The job is to close the underside of a toy quadcopter's folding arm, hold its motor in and carry a landing foot. Take distances from the pivot axis and heights from the floor. At the pivot the part turns on a fixed 3.5 mm boss above a lug at z 9.3, and its side meets a stop on that lug when the arm is open. The arm's underside is at z 11.5, with a boss for a 1.4 mm screw 9.5 mm out that ends at z 10.35. The motor is 18 mm out, 7 mm in diameter, with its tail at z 6.1; it may be 0.2 mm too long, and it runs warm. Two 0.6 mm leads leave the tail, turn up into the arm, and roll into a loop of 2 mm radius near the pivot on folding. A soft foot, 3.2 mm in diameter, stands on the floor and reaches z 2.8. Crashes drive the motor downward. A guard clips round the arm's motor pod, which is 8.8 mm across; its collar has its underside at z 11.55 and needs a ledge below it. Output is 800,000 a year.

Crash loads and a running pivot call for a tough, slippery plastic, so this is a nylon 6 moulding.

A 0.8 mm floor ends in an eye with a 3.6 mm bore that turns on the boss. The side walls start 6 mm from the pivot, which leaves the leads room for their loop.

Round the motor the floor drops into a cap. Three seats stand 0.3 mm below the motor's tail: a long motor doesn't hold the cover open, and one that slips in a crash is caught. A duct on the pivot side leads the wires up. The cap's rim spreads to 10.2 mm across, and so keeps the guard's collar from slipping down. Two windows, 3 mm wide, let heat out. The wall behind them leans 3.5 degrees, so the mould halves can shut there and no slide is needed.

The foot presses into a 3.0 mm socket under the cap. One screw holds the cover.

The part in build123d (millimetres):

```python
"""Arm cover."""

import math
from functools import cache
from build123d import *

DRAFT = 1.0
SHUT_OFF = 3.5  # the lean of the cap's inner wall behind the windows, where the halves of the mould shut on each other
ARM_LENGTH = 18
LUG_FLOOR = 9.3
END_PLAY = 0.05  # over and under an arm
ARM_BOTTOM = LUG_FLOOR + END_PLAY
ARM_SEAM = 11.5
SMALL_SCREW = (1.4, 4, 2.7, 1.15, 1.1, 1.6)
SMALL_PILOT, SMALL_CLEAR = SMALL_SCREW[4:]
PIVOT_D = 3.5
PIVOT_PLAY = 0.1
ARM_WALL = 0.8
COVER_HALF = 3.05
SLIT_OUT = 2.25
COVER_WALL_X = 6
COVER_SCREW_X, COVER_BOSS_TOP, COVER_BOSS_R = 9.5, ARM_BOTTOM + 1, 1.4
POD_R = 4.4
POD_RING_R = 5.0
POD_TOP = 23.4
POD_RING = 0.8
CAP_BOTTOM, DUCT_REACH, DUCT_HALF, CAP_WINDOW = 2.8, 4.7, 1.0, 3
CAP_WINDOW_TOP = ARM_BOTTOM - 0.6
FOOT_D, FOOT_SOCKET = 3.2, 1.6
MOTOR_D = 7
MOTOR_LENGTH = 16
END_CAP_OUT = 0.5
MOTOR_Z = POD_TOP - ARM_WALL - MOTOR_LENGTH
MOTOR_TAIL = MOTOR_Z - END_CAP_OUT
MOTOR_SEAT = MOTOR_TAIL - 0.3  # the cover's seats leave room for a motor that is 0.2 too long
BORE_R = MOTOR_D / 2 + 0.1


def lean(height, degrees=DRAFT):
    return abs(height) * math.tan(math.radians(degrees))


def polar(radius, degrees):
    return radius * math.cos(math.radians(degrees)), radius * math.sin(math.radians(degrees))


def turned(x, y, degrees):
    c, s = polar(1, degrees)
    return x * c - y * s, x * s + y * c


def rectangle(x0, x1, y0, y1):
    return [(x0, y0), (x1, y0), (x1, y1), (x0, y1)]


def outline(points, inset, z):
    """A closed outline at height z, drawn in by inset: lines between corners, curves through the smooth points."""
    first = next(k for k, p in enumerate(points) if len(p) == 2)
    points = points[first:] + points[:first]
    flat = [Vector(p[0], p[1], z) for p in points]
    sides = [(b - a).normalized() for a, b in zip(flat, flat[1:] + flat[:1])]
    inward = Vector(0, 0, math.copysign(1, sum(a.cross(b).Z for a, b in zip(flat, flat[1:] + flat[:1]))))
    moved = [p + inward.cross(a + b) * (inset / (1 + a.dot(b))) for p, a, b in zip(flat, sides[-1:] + sides, sides)]
    corners, edges = [k for k, p in enumerate(points) if len(p) == 2] + [len(points)], []
    for a, b in zip(corners, corners[1:]):
        run = (moved + moved[:1])[a:b + 1]
        edges.append(Edge.make_line(*run) if len(run) == 2 else Edge.make_three_point_arc(*run) if len(run) == 3 else Edge.make_spline(run))
    return Wire(edges)


def prism(points, z0, z1, draft=DRAFT, inset=0.0):
    """The outline from z0 to z1, narrowing toward z1 by the draft."""
    foot, head = Face(outline(points, inset, z0)), Face(outline(points, inset + lean(z1 - z0, draft), z1))
    with BuildPart() as feature:
        if draft:
            loft([foot, head], ruled=True)
        else:
            extrude(foot, z1 - z0, dir=(0, 0, 1))
    return feature.solid()


def post(x, y, radius, z0, z1, draft=DRAFT):
    """A round boss, pin or hole from z0 to z1, narrowing toward z1."""
    base = Plane((x, y, z0), x_dir=(1, 0, 0), z_dir=(0, 0, z1 - z0))
    if not draft:
        return Solid.make_cylinder(radius, abs(z1 - z0), base)
    return Solid.make_cone(radius, radius - lean(z1 - z0, draft), abs(z1 - z0), base)


def lead_in(x, y, radius, z, way, size=0.25):
    """The chamfer at the mouth of a hole that runs from z up (way 1) or down (-1)."""
    return post(x, y, radius + size, z, z + way * (size + 0.1), 45)


def ring(profile, x=0.0):
    """A profile of (radius, height) revolved about the upright axis at x."""
    with BuildPart() as feature:
        with BuildSketch(Plane.XZ):
            Polygon(*((x + r, z) for r, z in profile), align=None)
        revolve(axis=Axis((x, 0, 0), (0, 0, 1)))
    return feature.solid()


def left_and_right(*solids):
    return [s for one in solids for s in (one, one.mirror(Plane.XZ))]


def cap_room():
    """The room in the pod cap: the motor's tail, and the duct up which its leads turn. Behind the cooling windows it tapers as a shut-off."""
    floor, knee, mouth = CAP_BOTTOM + ARM_WALL, MOTOR_SEAT - 0.3, BORE_R + 0.11
    with BuildPart() as room:
        add(ring([(0, floor), (2.7, floor), (mouth - lean(CAP_WINDOW_TOP - knee, SHUT_OFF), knee), (mouth, CAP_WINDOW_TOP),
                  (mouth + 0.03, ARM_SEAM + 0.5), (0, ARM_SEAM + 0.5)], ARM_LENGTH))
        add(prism(rectangle(ARM_LENGTH - DUCT_REACH - 0.1, ARM_LENGTH, -DUCT_HALF - 0.1, DUCT_HALF + 0.1), ARM_SEAM + 0.5, floor, 0.6))
    return room.part


@cache
def make_arm_cover():
    floor, flange = ARM_BOTTOM + ARM_WALL, ARM_SEAM - POD_RING
    duct = DUCT_HALF + ARM_WALL + 0.1
    with BuildPart() as seats:
        for angle in (0, 135, -135):  # these catch a motor that a crash drives down
            add(prism([(ARM_LENGTH + x, y) for x, y in (turned(*p, angle) for p in rectangle(2.3, 3.8, -0.35, 0.35))], MOTOR_SEAT, CAP_BOTTOM + 0.5, 0))
        add(ring([(0, CAP_BOTTOM + 0.4), (3, CAP_BOTTOM + 0.4), (3.9, MOTOR_SEAT - 0.4), (3.9, ARM_SEAM), (0, ARM_SEAM)], ARM_LENGTH), mode=Mode.INTERSECT)
    with BuildPart() as cover:
        with BuildSketch(Plane.XY.offset(ARM_BOTTOM)):
            Circle(COVER_HALF)
            Rectangle(ARM_LENGTH, 2 * COVER_HALF, align=(Align.MIN, Align.CENTER))
        extrude(amount=ARM_WALL)
        add(prism(rectangle(COVER_WALL_X, ARM_LENGTH, -COVER_HALF, COVER_HALF), floor, ARM_SEAM, 0))
        add(ring([(0, CAP_BOTTOM - FOOT_SOCKET), (FOOT_D / 2 + 0.65, CAP_BOTTOM - FOOT_SOCKET), (FOOT_D / 2 + 0.75, CAP_BOTTOM), (3.25, CAP_BOTTOM),
                  (POD_R - 0.07, MOTOR_SEAT - 0.5), (POD_R + 0.03, flange), (POD_RING_R + 0.1, flange), (POD_RING_R + 0.1, ARM_SEAM), (0, ARM_SEAM)], ARM_LENGTH))
        add(prism(rectangle(ARM_LENGTH - DUCT_REACH - ARM_WALL - 0.1, ARM_LENGTH, -duct, duct), floor, CAP_BOTTOM, 0.6))
        add([prism(rectangle(2, ARM_LENGTH - 1, -SLIT_OUT, SLIT_OUT), floor, ARM_SEAM, 0), cap_room()], mode=Mode.SUBTRACT)
        add([*seats.solids(), post(COVER_SCREW_X, 0, COVER_BOSS_R, floor, COVER_BOSS_TOP, 0)])
        add(left_and_right(prism(rectangle(ARM_LENGTH - CAP_WINDOW / 2, ARM_LENGTH + CAP_WINDOW / 2, 2.9, POD_RING_R), CAP_BOTTOM, CAP_WINDOW_TOP)), mode=Mode.SUBTRACT)  # cooling windows
        add([post(0, 0, (PIVOT_D + PIVOT_PLAY) / 2, ARM_BOTTOM, floor, 0), lead_in(0, 0, (PIVOT_D + PIVOT_PLAY) / 2, ARM_BOTTOM, 1, 0.15),
             post(COVER_SCREW_X, 0, SMALL_CLEAR / 2, ARM_BOTTOM, ARM_SEAM, 0),
             post(ARM_LENGTH, 0, FOOT_D / 2 - 0.1, CAP_BOTTOM - FOOT_SOCKET, CAP_BOTTOM, 0),
             lead_in(ARM_LENGTH, 0, FOOT_D / 2 - 0.1, CAP_BOTTOM - FOOT_SOCKET, 1, 0.15)], mode=Mode.SUBTRACT)
    return cover.part


result = make_arm_cover()
```
